Please design the stop that takes up the endwise play of a microplate in our dispenser. The seat is 128.4 mm long and the plate 127.76 mm, so the stop must move in by at least 0.64 mm and then be fixed.

Datum: the seat's right edge, halfway between front and rear, on the carrier's top face. The plate's underside is 3 mm up. The carrier is flat to 8.6 mm right of the datum. From 10 to 33.5 mm rearward a lug continues it to 24.6 mm, with M3 threads at 18.6 mm right, 17 and 29.5 mm rearward. The plate's adapter ends 6.4 mm left of the datum, but has walls that reach 2 mm right of it, 30 to 36 mm to front and rear. Plate and adapter slide 2.25 mm fore and aft past the stop. The carrier's drive pushes with 12.5 N at most; take that as the plate's push on the stop. Wiped with ethanol; 500 a year.

The threads lie well to the rear of the plate's middle, so the stop is L-shaped: a block that meets the plate, and a flange beside it for the screws. It is milled in one piece from 6061-T6 and anodised.

- The block is 23 mm wide and 6 mm high. The plate starts 3 mm up and the top edge has a 1 mm lead-in chamfer, so 2 mm of upright face touch the plate.
- Its flat face runs along the row shift, so the plate can slide past it. In the middle setting the block is 18 mm or more from the adapter's walls, far beyond the 2.25 mm shift.
- The flange is 2 mm thick. Its two slots, 6 x 3.4 mm, give 1.5 mm either way, more than twice the play to be taken up.
- Two screws 12.5 mm apart keep the face square to the plate when it is pushed off centre.

CAD program (OpenSCAD, mm):

```openscad
// Side stop. The origin lies 119.4 mm left of the brief's datum; x runs to the right, y rearward and z up.

$fn = 96;

NEST_X = -9;
NEST_L = 128.4;
SIDE_STOP_SCREWS = [[138, 17], [138, 29.5]];
STOP_END = 144;

face = NEST_X + NEST_L;
eps = 0.01;

// A rectangle from x[0] to x[1] and from y[0] to y[1].
module rect(x, y) {
    translate([x[0], y[0]])
        square([x[1] - x[0], y[1] - y[0]]);
}

// A slot along x, centred on the origin.
module slot(length, width) {
    hull()
        for (side = [-1, 1])
            translate([side * (length - width) / 2, 0])
                circle(d = width);
}

// The block, with its top edge chamfered at the face.
module block(height = 6, chamfer = 1) {
    translate([0, 12, 0])
        rotate([90, 0, 0])
            linear_extrude(23)
                polygon([
                    [face, 0],
                    [STOP_END, 0],
                    [STOP_END, height],
                    [face + chamfer, height],
                    [face, height - chamfer]
                ]);
}

// The screw plate, which runs into the block by eps.
module plate() {
    linear_extrude(2)
        difference() {
            rect([131, STOP_END], [12 - eps, 33.5]);
            for (p = SIDE_STOP_SCREWS)
                translate(p)
                    slot(6, 3.4);
        }
}

union() {
    block();
    plate();
}
```
